- Datum: centre of a keyhole in the underside of a gear tray; Z up, Y along the light, in mm.
- The part holds that tray up in a hung light and frees it by a quarter turn of the fingers, from below. It stays on the body.
- Body: a boss 6 across ends at Z 29 and takes a 3 mm screw with a head 7.5 across. Above it a stop rib, 1.4 thick and 14 long in Y, starts at Z 31; a cross rib starts at Z 35.5.
- Tray: 0.6 sheet. Keyhole 49 in X by 11 in Y, with a middle opening 12.2 by 14.5. Dimples 0.5 deep stand down at (4.6, 21) and (-4.6, -21).
- Tubes 26 across run below at X ±24, Z -23.
- Load: 7 N down, for good.
- Warm, damp air; 100,000 a year.

The load is light but the part must slide, click and survive fingers, which suits polyamide 6. One moulding does it all.

A hollow post, 11.6 mm across, passes the keyhole. Its 8.6 mm bore lets the screw's head up to a web with a 6.3 mm eye. The eye turns on the boss and the head carries the web: 7 N on a ring of 13 mm² is about 0.5 MPa.

Two teeth on top, 4.2 mm high, stand in opposite quarters and meet the stop rib at both ends of a 90° turn. They pass 0.5 mm under the cross rib.

The wing is 46 x 8 mm, so it goes through the slot and holds the sheet when turned along the light. Its upper edges slope at 30° to slip under the tray. The middle 22 mm is 3 mm thick; beyond it each tip is a 1.4 mm leaf that bends over a dimple, at about 1 % strain, and clicks just before locked. Two fins below give the fingers a grip between the tubes.

CAD program (build123d, mm):

```python
"""Tray fixer. A hollow post with a ramped wing, two detent leaves and two finger fins; z = 0 is the face that carries the tray.
The two teeth on its top meet the housing's stop rib, locked and open. It is drawn open.
BOSS_Z, STOP_Z, TUBE_Z and TRAY_Z count from the underside of the housing's rim, 5 below z = 0."""

import math
from build123d import *

DRAFT = 1
RIB_DRAFT = 0.6
LEAD_IN = 0.4
BOSS_D = 6
BOSS_Z = 34
STOP_T, STOP_Z = 1.4, 36  # the rib that ends a fixer's quarter turn both ways
TUBE_Z = -18
HOLDER_DROP = 23
TRAY_Z = TUBE_Z + HOLDER_DROP
FIXER_D, FIXER_BORE = 11.6, 8.6
WING_L, WING_W, WING_T, GRIP_H, GRIP_T = 22, 8, 3, 5, 1.6
LEAF_L = 12
LEAF_T = 1.4
WING_RAMP, WING_RAMP_ANGLE = 0.7, 30
TOOTH_H = 4.2
FIXER_END_PLAY = 0.2
FIXER_PLAY = 0.3


def tan(degrees):
    return math.tan(math.radians(degrees))


top, web = STOP_Z - FIXER_END_PLAY - TRAY_Z, BOSS_Z - TRAY_Z
taper, eye = top * tan(RIB_DRAFT), (BOSS_D + FIXER_PLAY) / 2
with BuildPart() as fixer:
    with BuildSketch(Plane.XY.offset(-WING_RAMP)) as wing:
        RectangleRounded(WING_L + 2 * LEAF_L, WING_W, 2)
    extrude(wing.sketch, amount=WING_RAMP - LEAF_T)
    extrude(wing.sketch, amount=WING_RAMP, taper=90 - WING_RAMP_ANGLE)
    with BuildSketch(Plane.XY.offset(-LEAF_T)) as root:
        Rectangle(WING_L, WING_W)
    extrude(root.sketch, amount=LEAF_T - WING_T, taper=DRAFT)
    with BuildSketch(Plane.XZ) as post:
        Polygon((0, -WING_T), (FIXER_D / 2, -WING_T), (FIXER_D / 2, 1), (FIXER_D / 2 - taper, top), (0, top), align=None)
    revolve(post.sketch, axis=Axis.Z)
    with BuildSketch(Plane.XY.offset(-WING_T)) as fins:
        with GridLocations((WING_L + FIXER_BORE) / 2, 1, 2, 1):
            RectangleRounded((WING_L - FIXER_BORE) / 2 - 0.4, GRIP_T, 0.6)
    extrude(fins.sketch, amount=-GRIP_H, taper=DRAFT)
    with BuildSketch(Plane.XZ) as bore:
        Polygon((0, -WING_T), (FIXER_BORE / 2, -WING_T), (FIXER_BORE / 2 - taper, web), (eye, web), (eye, top), (0, top), align=None)
    revolve(bore.sketch, axis=Axis.Z, mode=Mode.SUBTRACT)
    with BuildSketch(Plane.XY.offset(top)) as teeth:
        Circle(FIXER_D / 2 - taper)
        Circle(eye, mode=Mode.SUBTRACT)
        with Locations([(-s * (FIXER_D + STOP_T) / 2, s * (FIXER_D + STOP_T) / 2) for s in (1, -1)]):
            Rectangle(FIXER_D, FIXER_D, mode=Mode.INTERSECT)
    extrude(teeth.sketch, amount=TOOTH_H, taper=RIB_DRAFT)
    chamfer(fixer.edges().group_by(Axis.Z)[-1], 1.5 * LEAD_IN)

result = fixer.part
```
